A toy robot's body needs a rear plate that closes the box and gives access to its battery cells. Take all positions from the plate's middle.

Requirements:
- Roof and floor each reach it with two tabs, 8 mm wide, 3 mm thick and 3 mm long, centred 32 mm to each side and 27.5 mm above and below.
- A frame lies against its inner face, with an opening of 55 x 31 mm centred 7 mm down. The cells come out through it.
- A door of 61 x 35 mm covers that opening from outside. An ear on it, 12 mm wide, reaches 19.5 mm up and takes its screw.
- The door's M2 screw enters the frame 13.5 mm up. It carries a retaining washer, 4 mm across, which keeps it in the door and must lie within this plate when the door is shut.
- When the head is pulled, the two roof tabs lift with 45 N together.
- It may stand out up to 3 mm round the 74 x 58 mm box. Further down it would meet the feet, which widen to the rear.
- Quantity: 5,000 a year. Indoor use.

Laser-cut 3 mm plywood matches the length of the tabs, so they end flush.

The plate is 80 x 64 mm with 6 mm corners. It stands 3 mm proud of the box all round, which leaves about 3 mm of wood outside the tab slots. At the roof each slot takes 22.5 N. The strip above it is 2.6 mm high at the rounded corner, and shears at no more than 22.5 / (2 x 2.6 x 3) = 1.4 MPa.

The four slots are 2.92 mm high, with nibs that bite 0.2 mm into each end of the tab. The opening repeats the frame's 55 x 31 mm, so no ledge catches a cell, and the door still laps it by 3 mm at the sides and 2 mm above and below.

The screw hole is 4.4 mm, not a bare M2 clearance. The 4 mm washer sits inside it and leaves with the screw, while the door bears flat on the wood and clamps the plate.

The part in FreeCAD (millimetres):

```python
"""Body back. The door and its screw clamp it on the cell frame. Its slots take the tabs of roof and floor."""

import FreeCAD as App
import Part
from FreeCAD import Vector

T = 3  # slots and stacks follow the sheet, as measured for each batch
PRESS = 0.08  # a slot is this much narrower than the sheet
LEAD_IN = 0.3
NIB_R, NIB_H, NIB_BITE = 0.8, 0.3, 0.2  # a crush nib at each end of a slot holds the tab, however the cut scatters
RUN = 0.4  # play between cut pieces that move, or that must not bind
WIDTH, CHEST_H, CHEST_R = 80, 64, 6
CHEST_Z = 54
RIM = 3  # the plate stands proud of the box
INNER_H = CHEST_H - 2 * RIM - 2 * T
HOLDER_Z = 47
FRAME_TAB_X = 32
BACK_TAB = 8  # width of the tabs of roof and floor, which carry the back
HATCH_W, HATCH_H = 55, 31
DOOR_SCREW_Z = 67.5
KEEPER_D = 4


def slot(width, open_side=0):
    """The slot for a tab of that width, along x, with a nib at each end. At an edge it opens toward +y (1) or -y (-1)."""
    length = width + 2 * NIB_H
    shift = open_side * T / 2
    body = Part.makeBox(length, T - PRESS + abs(shift), T, Vector(-length / 2, -(T - PRESS) / 2 + min(0, shift), 0))
    nib_x = width / 2 + NIB_R - NIB_BITE
    return body.cut([Part.makeCylinder(NIB_R, T, Vector(x, 0, 0)) for x in (-nib_x, nib_x)])


def rounded_plate(width, height, radius, y=0):
    """A plate as thick as the sheet, centred on (0, y), with rounded corners."""
    box = Part.makeBox(width, height, T, Vector(-width / 2, y - height / 2, 0))
    return box.makeFillet(radius, [e for e in box.Edges if e.BoundBox.ZLength > T / 2])


cutouts = [
    slot(BACK_TAB).translated(Vector(x, y, 0))
    for x in (-FRAME_TAB_X, FRAME_TAB_X)
    for y in (-(INNER_H + T) / 2, (INNER_H + T) / 2)
]
cutouts.append(rounded_plate(HATCH_W, HATCH_H, LEAD_IN, HOLDER_Z - CHEST_Z))
cutouts.append(Part.makeCylinder((KEEPER_D + RUN) / 2, T, Vector(0, DOOR_SCREW_Z - CHEST_Z, 0)))

result = rounded_plate(WIDTH, CHEST_H, CHEST_R).cut(cutouts)
Part.show(result)
```
